Three joints of our greeting robot, the waist and both shoulders, turn on a hollow aluminium shaft in two ball bearings of 25 x 37 x 7 mm. I need the piece that sets the distance between their inner rings.

Datum is the inner face of the first bearing, z = 0. The second bearing's inner face belongs at z = 14.0, level with a tube that already holds the outer rings 14.0 apart; that tube's bore is 33.5. The shaft measures 25.01 over this length. The inner rings are 28.8 across, and the shields begin just outside them.

The second bearing is pressed on until it stops against your piece: allow 1 kN. In use the worst case is somebody lifting the robot by its chest, about 450 N along the shaft. The joint is dry, indoors and greased. We need 90 a year.

This is a plain ring in compression, so what matters is its length and two parallel ends. I turn and bore it from 6061-T6 bar; being aluminium, it grows with the shaft as the joint warms.

The length is 14.0, the same as the tube between the outer rings, so neither pair of rings is forced against the other. That holds only if the two match: at an ordinary ±0.1 each they could differ by 0.2, more than the bearings' own play along the shaft, so I face each ring to within 0.02 of its tube's length. The bore is 25.1, which slides over the 25.01 shaft with 0.09 of play and leaves the locating to the bearings. The outside is 28.5, just under the inner rings' 28.8, so it cannot rub on a shield.

The outer edges have 0.4 lead-ins. That leaves an end face from 25.1 to 27.7 across, about 108 mm². The 1 kN of pressing then makes 1,000 / 108 = 9 MPa, far below yield, and the ring shortens by no more than 0.002 mm.

CAD program (CadQuery, mm):

```python
"""Large shaft sleeve."""

import cadquery as cq

LEAD_IN = 0.4
BORE = 25
RING = 28.8
SPAN = 28
BEARING_W = 7


def shaft_sleeve(bore, ring, span):
    """Lies between the inner rings: the second bearing is pressed home on it, and it passes on loads along the shaft."""
    return (
        cq.Workplane("XY")
        .circle((ring - 0.3) / 2)
        .extrude(span - 2 * BEARING_W)
        .faces("<Z or >Z")
        .edges()
        .chamfer(LEAD_IN)
        .faces(">Z")
        .workplane()
        .hole(bore + 0.1)
    )


result = shaft_sleeve(BORE, RING, SPAN)
```
